The camera of a drone rolls about a fore-and-aft axis, and this link joins the roll motor to a vibration-damped plate above. Measured from the point where roll and tilt axes cross (y rearward, z up), the plate's underside lies at z 58, with M3 screws at y -4.5 and 12 that reach 5 mm below it. The motor, 29 mm across, mounts on a face at y 48 with two M2.5 screws 11 mm each side of the axis. Its 4 mm shaft points forward, needs one more 4 x 9 x 4 mm bearing, and drives an arm between y 31 and 37 that is 12 mm high. That arm must be stopped at 47° each way. It carries the camera, a box from x -54 to 5 (x to the left), y -10.5 to 10.5 and z -20.5 to 20.5, which also tilts from 30° up to 90° down and must swing clear of the link. Moving parts and motor pull with about 5 N at full thrust. A motor lead must pass the mounting face, and 3,000 are needed a year for outdoor use.

A crank in one piece keeps motor face, bearing and plate in line, and at 3,000 a year it can be die-cast in A380. Milling then trues the motor face, the bearing seat and the top pad, and makes the holes. Paint keeps the weather off the alloy, whose copper makes it prone to corrode; the milled faces, the seat and the threads stay free of it, and are guarded by a conversion coat, under 1 µm thick, that the whole part gets after milling and before the paint.

The beam steps back from the pad to the hub and stays clear above the swinging arm and camera. It is 9 mm thick, with pockets on both sides that leave a 2.6 mm web. This saves weight and keeps most walls near one thickness for casting. Between the pockets the beam stays solid, about 7 x 9 mm over some 10 mm, and so does its foot above the hub, about 8 x 9 mm; porosity must be expected in both. The stress is low: even 5 N on a 50 mm lever bends it with under 4 MPa.

The hub is 16 mm across and 10 mm long. Its seat is bored to 8.99 mm, so a 9 mm bearing presses in 8.8 mm from the motor face, well ahead of the motor's own bearings. A 33 mm disc, 2 mm thick, carries the motor, with a 2.7 mm hole for the lead and three 6.5 mm holes.

Below the hub a 3 mm wide lug stands 10.4 mm under the axis. The arm's underside meets its edge at 47° either way.

The model, in CadQuery:

```python
"""Hanger."""

import math
import cadquery as cq

GIMBAL = (0, -11, 49)
ROLL_FACE = 48
HUB_LENGTH = 10
PLATE_Y = -5
PLATE_Z = 107
HANGER_SCREWS = (-10.5, 6)
HUB_D_GIMBAL = 16
DISC_D_GIMBAL = 33
GIMBAL_SCREW = 11
BEARING_D = 9
BEARING_DEEP = 8.8
STOCK = 0.5
BEARING_SEAT = BEARING_D - 0.01
HUB_BORE = 6.5
MOTOR_HOLE = 2.7
ARM_HUB = (31, 37)
ROLL_STOP = 10.4


def tan(angle):
    return math.tan(math.radians(angle))


def polar(radius, angle):
    return radius * math.cos(math.radians(angle)), radius * math.sin(math.radians(angle))


def outline(points, radius=0):
    """A closed polygon, counterclockwise, with rounded corners."""
    if sum(a[0] * b[1] - a[1] * b[0] for a, b in zip(points, points[1:] + points[:1])) < 0:
        points = points[::-1]
    wire = cq.Wire.makePolygon([cq.Vector(x, y, 0) for x, y in points], close=True)
    return wire.fillet2D(radius, wire.Vertices()) if radius else wire


def drafted(wire, start, end, draft):
    """The (y, z) outline at x = start, narrowing by the draft toward end; a negative draft widens it."""
    narrowed = wire.offset2D(-abs(end - start) * tan(draft), "intersection")[0]
    solid = cq.Solid.makeLoft([wire.translate(cq.Vector(0, 0, start)), narrowed.translate(cq.Vector(0, 0, end))], True)
    return cq.Workplane(obj=solid.moved(cq.Location(cq.Plane.YZ())))


def turned(profile):
    """The (radius, height) profile revolved about the y axis."""
    return cq.Workplane("XY").polyline(profile).close().revolve(360, (0, 0, 0), (0, 1, 0))


def motor_hub(face):
    """As cast, along the y axis: a bearing hub, and a disc with stock on the motor's face."""
    start = face - HUB_LENGTH
    return turned([(2.6, start), (HUB_D_GIMBAL / 2 - 0.6, start + 0.25), (HUB_D_GIMBAL / 2, start + 1), (HUB_D_GIMBAL / 2, face - 2.3), (DISC_D_GIMBAL / 2, face - 2), (DISC_D_GIMBAL / 2, face + STOCK), (2.6, face + STOCK)])


def hub_core(face):
    return turned([(0, face - HUB_LENGTH - 1), (2.7, face - HUB_LENGTH - 1), (2.8, face - BEARING_DEEP + STOCK), (3.6, face - BEARING_DEEP + STOCK), (4.05, face + 1), (0, face + 1)])


HANGER_TOP, HANGER_HALF = PLATE_Z - GIMBAL[2], 4.5
HANGER_HOLES = [(0, PLATE_Y + y - GIMBAL[1]) for y in HANGER_SCREWS]
MOTOR_SCREWS = [(0, -GIMBAL_SCREW), (0, GIMBAL_SCREW)]
ROLL_LEAD = polar(GIMBAL_SCREW, -40)
DISC_WINDOWS = [polar(11.8, angle) for angle in (45, 135, 225)]


def hanger_casting():
    top = HANGER_TOP + STOCK
    side = outline([(-8.5, top), (16, top), (16, top - 5.5), (8.5, top - 5.5), (8.2, 45), (39.5, 31.5), (41, 19), (ROLL_FACE - 1, 14), (ROLL_FACE - 1, 5), (39, 5), (39, 12), (28.5, 17.5), (28, 28.5), (7, 38.5), (-0.7, 44.5), (-1, top - 5.5), (-8.5, top - 5.5)], 1)
    pockets = [outline([(1.6, 51), (1.6, 45.6), (8.2, 40.4), (13, 38.2), (13.8, 40), (5.9, 43.6), (5.9, 51)], 0.8), outline([(30.4, 29.8), (30.8, 19), (38.6, 15), (38.8, 19), (37.4, 29.8), (24, 35.6), (23.2, 33.4)], 0.8)]
    window = outline([(33.4, 29), (33.6, 19.2), (37.2, 17.4), (37.4, 19), (36.2, 29)], 0.7)
    lug = outline([(ARM_HUB[0] + 2, -ROLL_STOP), (ARM_HUB[1] + 2, -ROLL_STOP), (ARM_HUB[1] + 2.5, -7), (ROLL_FACE - 1, -7), (ROLL_FACE - 1, -ROLL_STOP - 4.5), (ARM_HUB[0] + 2, -ROLL_STOP - 2.5)])

    half = drafted(side, 0, HANGER_HALF, 2)
    half = half.union(drafted(lug, 0, 1.5, 2))  # the roll arm's underside meets it
    half = half.cut(drafted(window, 0, 1.5, -5))
    for pocket in pockets:
        half = half.cut(drafted(pocket, HANGER_HALF, 1.3, 5))

    casting = half.union(half.mirror("YZ"))
    return casting.union(motor_hub(ROLL_FACE)).cut(hub_core(ROLL_FACE))


# sketches in (z, x), heights in y
motor_face = cq.Workplane(cq.Plane(origin=(0, ROLL_FACE, 0), xDir=(0, 0, 1), normal=(0, 1, 0)))
top_face = cq.Workplane("XY", origin=(0, 0, HANGER_TOP))

# The motor's face, the seat of a 684 bearing and the holes for screws and lead
hanger = (
    hanger_casting()
    .copyWorkplane(motor_face)
    .pushPoints([(0, 0)])
    .circle(DISC_D_GIMBAL / 2 + 1)
    .cutBlind(1)
    .pushPoints([(0, 0)])
    .circle(BEARING_SEAT / 2)
    .cutBlind(-BEARING_DEEP)
    .pushPoints([(0, 0)])
    .circle(HUB_BORE / 2)
    .cutBlind(-HUB_LENGTH - 0.5)
    .pushPoints([*MOTOR_SCREWS, ROLL_LEAD])
    .circle(MOTOR_HOLE / 2)
    .cutBlind(-2.6)
    .pushPoints(DISC_WINDOWS)
    .circle(HUB_BORE / 2)
    .cutBlind(-2.6)
)

hanger = (
    hanger.copyWorkplane(top_face)
    .pushPoints([(0, 4)])
    .rect(12, 28)
    .cutBlind(1)
    .pushPoints(HANGER_HOLES)
    .circle(3 / 2)  # M3
    .cutBlind(-6)
)

result = hanger
```
